Customers look straight at this one: the removable panel low on the robot's front, through which it breathes, sees its charger and offers two sockets. Datum is the panel's centre.

It covers a wall opening 524 × 83, with M3 threads 54, 162 and 270 either side and 49 above and below. A camera stands behind the centre; its lenses are 9 mm across, with their centres within 31 either side on the horizontal centreline. You place the rest: two 80 mm fans (four M4 on a 71.5 square) with 88 mm square grilles outside, and two D-series sockets (23.6 mm body, flange 26 × 31, screws 19 across and 24 up, on a diagonal).

It gets wiped down and scratched by plugs. Volume: 100 a year.

A flat plate is enough, since the wall behind stiffens its edge. Brushed 304, 1.52 mm, stands wiping and scratches that would show on paint, and the laser cuts every opening in one setting.

The blank is 554 × 112 mm, which laps the opening by about 15 mm all round and puts the screws 7 mm from the edge.

The fans go outermost, at 210 mm either side: their bodies end at 250 mm, inside the opening's 262 mm. Each blows through a 76 mm hole. The 88 mm grilles end at 44 mm above and below centre, 2 mm short of the panel screws' heads, so the panel comes off with its grilles on.

The sockets sit at 136 mm either side, where their flanges clear the grilles by 17 mm and a plug in hand clears the camera. The camera looks through a slot of 76 × 15 mm, 2.5 mm beyond the outermost lens edges at each end and 3 mm above and below them.

The part in OpenSCAD (millimetres):

```openscad
// Lower panel.

$fn = 96;

T16 = 1.52;
SIDES = [-1, 1];
CLEAR_3 = 3.4;
CLEAR_4 = 4.5;
PANEL_W = 554;
PANEL_H = 112;
PANEL_EDGE = 7;
PANEL_R = 4;
FAN = 80;
FAN_PITCH = 71.5;
FAN_Y = 210;
CAMERA_SLOT = [76, 15];
CAMERA_SLOT_R = 5;
SOCKET_HOLE = 24;
SOCKET_Y = 136;
SOCKET_SCREWS = [[-9.5, 12], [9.5, -12]];

// Places at plus and minus each x and y.
function grid(xs, ys) =
    [for (x = xs, y = ys, sx = SIDES, sy = SIDES) [sx * x, sy * y]];

PANEL_HOLES = grid(
    [for (k = [1, 3, 5]) k * (PANEL_W / 2 - PANEL_EDGE) / 5],
    [PANEL_H / 2 - PANEL_EDGE]
);
FAN_SCREWS = grid([FAN_PITCH / 2], [FAN_PITCH / 2]);

module holes(places, d) {
    for (p = places)
        translate(p) circle(d = d);
}

// Rectangle with round corners.
module pad(size, r) {
    offset(r = r)
        square([size[0] - 2 * r, size[1] - 2 * r], center = true);
}

module socket_holes() {
    circle(d = SOCKET_HOLE);
    holes(SOCKET_SCREWS, CLEAR_3);
}

module fan_holes() {
    circle(d = FAN - 4, $fn = 192);
    holes(FAN_SCREWS, CLEAR_4);
}

module panel_blank() {
    difference() {
        pad([PANEL_W, PANEL_H], PANEL_R);
        holes(PANEL_HOLES, CLEAR_3);
    }
}

translate([0, 0, -T16])
    linear_extrude(height = T16)
        difference() {
            panel_blank();
            for (s = SIDES) {
                translate([s * FAN_Y, 0]) fan_holes();
                translate([s * SOCKET_Y, 0]) socket_holes();
            }
            pad(CAMERA_SLOT, CAMERA_SLOT_R);
        }
```
